Turning a screw bends the thumb of a prosthetic hand. This nut rides on the screw and moves the thumb both ways through two links.

- Screw: M4 x 0.7, stainless, greased. The nut travels 9 mm.
- Links: 1.2 mm thick with 2.5 mm eyes, centred 4.7 mm to each side of the screw's axis. They swing a few degrees on the nut, and must come off for repair.
- Guide: a flat bed, 3.55 mm from the screw's axis. It reaches at least 4 mm to one side of the axis and 7.3 mm to the other, under one link. The nut must not turn with the screw.
- Room across the thumb: 14.6 mm.
- Load along the screw: 910 N held in a full grip; 1,350 N once, before a shear pin elsewhere parts.
- Quantity: 200 a year.

A nut that slides on a stainless screw under 910 N wants a bearing metal, so it is phosphor bronze. The simplest form is a turned barrel with a trunnion at each end, drilled and tapped across.

The barrel is 7 mm in diameter and 8 mm long. It lies along the bed with 0.05 mm of play, which keeps it from turning. The thread is 5.7 to 7 mm long round the bore, or 8 to 10 turns.

The trunnions are 2.46 mm thick. At 910 N they shear at 455 / 4.75 = 96 MPa. The links press 0.7 mm from the barrel's face and add 455 x 0.7 / 1.46 = 218 MPa of bending. At 1,350 N the bending reaches 323 MPa, so the bar must be ordered hard-drawn. A groove of 1.9 mm outside each link takes a clip. It lies beyond the loaded length and doesn't weaken it. Overall width is 13.2 mm.

The model, in build123d:

```python
"""Drive nut."""

from build123d import *

BLOCK_W = 8
LINK_T = 1.2
RUN = 0.04
SIDE = 0.1
SCREW_D = 4
NUT_D = 7
TRUNNION_D = 2.5
CLIP_GROOVE = 1.9
CLIP_GROOVE_W = 0.55
CLIP_X = BLOCK_W / 2 + LINK_T + 2 * SIDE
NUT_END = CLIP_X + 1.2
TOOTH_W = 3


def rod(d, start, end):
    way = Vector(end) - Vector(start)
    return Solid.make_cylinder(d / 2, way.length, Plane(origin=start, z_dir=way))


def half_section(*points):
    """The face that is revolved about Z, from (diameter, z) points."""
    return Face(Wire.make_polygon([(d / 2, 0, z) for d, z in points]))


def make_barrel(band=None):
    pin = TRUNNION_D - RUN
    half = [(NUT_D, BLOCK_W / 2), (pin, BLOCK_W / 2), (pin, CLIP_X), (CLIP_GROOVE, CLIP_X), (CLIP_GROOVE, CLIP_X + CLIP_GROOVE_W),
            (pin, CLIP_X + CLIP_GROOVE_W), (pin, NUT_END - 0.3), (pin - 0.4, NUT_END), (0, NUT_END)]
    with BuildPart() as barrel:
        revolve(half_section(*((d, -z) for d, z in half[::-1]), *half))
        if band:
            Cylinder(band / 2, TOOTH_W)
    return barrel.part


with BuildPart() as nut:  # drives the thumb both ways
    add(make_barrel())
    add(rod(SCREW_D, (0, -NUT_D, 0), (0, NUT_D, 0)), mode=Mode.SUBTRACT)

result = nut.part
```
